Two piezo stacks stand end to end in a dry titanium tube with a 4.5 mm bore, and they need a piece between them. Both are 3 mm square, give or take 0.02 mm, and their sides must line up. Measured from the front face of the rear stack, the next stack may begin up to 2.5 mm further on.

The piece keeps both stack ends on the tube's axis, so their corners, 4.24 mm across, never touch the bore. It carries 75 N of steady compression, at worst 175 N, and slides 0.018 mm each time the rear stack works. On each of two opposite sides a 0.4 mm lead must get past, centred 1.85 mm from the axis and 0.2 mm off the middle of the stack's face. The stacks will be glued on. High vacuum, no oil, nothing magnetic. Quantity: ten a year.

Compression hardly matters here: even 175 N on a 3 mm square is 19 MPa. Alignment decides the shape.

The spacer is a short round, 4.46 mm across, which slides in the bore with 0.04 mm of play. Each end has a seat 3.05 mm square and 0.5 mm deep. The walls centre the stack and key it, and a 30-degree lead-in, 0.3 mm deep, helps the ceramic in without chipping. At 2.8 mm overall, the stacks stand 1.8 mm apart with a solid web between them.

Two round-bottomed grooves run the full length, with their floors 1.55 mm from the axis. A lead lies in them below the sliding face. The seat's cutter runs out through the rim at the corners and the grooves, so no sharp inner corner has to be cut.

I use titanium grade 2, turned from bar. One seat and the grooves are milled while it is still on the bar, the other seat after parting off. Anodising keeps it from galling on the tube.

The part in CadQuery (millimetres):

```python
"""Spacer. It lies along X, with the origin in the middle of its rear face; the rear stack's front face is at X = 0.5."""

from math import radians, tan
import cadquery as cq

PLAY = 0.04  # on the diameter of sliding fits, taken off the shaft
LEAD_IN, EDGE = 0.3, 0.1  # chamfers where pieces enter each other, and broken edges; the sliding round tapers by 0.1 a side over the last 0.3 at each end
BORE_D = 4.5
STACK_W = 3
SEAT_W = STACK_W + 0.05
SEAT_DEPTH = 0.5
SEAT_LEAD_ANGLE = 30  # of the lead-in round each mouth
SEAT_RUN_W = 1.25  # the cutter runs out through the rim, at the corners and at the grooves
GROOVE_W, GROOVE_DEPTH = 2, 0.7  # round-bottomed lead grooves; the depth from the bore's wall
SPACER_L = 2.8
SLIDER_D = BORE_D - PLAY
GROOVE_FLOOR = BORE_D / 2 - GROOVE_DEPTH
SEAT_MOUTH_W = SEAT_W + 2 * LEAD_IN * tan(radians(SEAT_LEAD_ANGLE))


def outline(*corners):
    """A closed half section through corners (x, diameter). Profiles run from rear to front."""
    return cq.Workplane("XY").polyline([(x, d / 2) for x, d in corners]).close()


def lead_grooves(length):
    """The two lead grooves, from the rear face forward."""
    return (
        cq.Workplane("YZ")
        .rarray(2 * GROOVE_FLOOR + GROOVE_W, 1, 2, 1)
        .circle(GROOVE_W / 2)
        .extrude(length)
    )


def seat_mouth():
    """The square from which a seat's lead-in narrows."""
    return cq.Workplane("YZ").rect(SEAT_MOUTH_W, SEAT_MOUTH_W).extrude(LEAD_IN, taper=SEAT_LEAD_ANGLE)


def slider_seat():
    """A stack's seat. Two pads stay above and below it, and two on each side."""
    seat = (
        cq.Sketch()
        .rect(SEAT_W, SEAT_W)
        .rect(BORE_D, SEAT_RUN_W)
        .rarray(SEAT_W - SEAT_RUN_W, 1, 2, 1)
        .rect(SEAT_RUN_W, BORE_D)
        .reset()
        .clean()
    )
    return cq.Workplane("YZ").placeSketch(seat).extrude(SEAT_DEPTH)


SPACER_PROFILE = [(0, SLIDER_D - 2 * EDGE), (LEAD_IN, SLIDER_D), (SPACER_L - LEAD_IN, SLIDER_D), (SPACER_L, SLIDER_D - 2 * EDGE)]

spacer = (
    outline((0, 0), *SPACER_PROFILE, (SPACER_L, 0))
    .revolve(360, (0, 0, 0), (1, 0, 0))
    .cut(lead_grooves(SPACER_L))
)
for cutter in (slider_seat(), seat_mouth()):
    spacer = spacer.cut(cutter).cut(cutter.mirror("YZ", (SPACER_L / 2, 0, 0)))

result = spacer
```
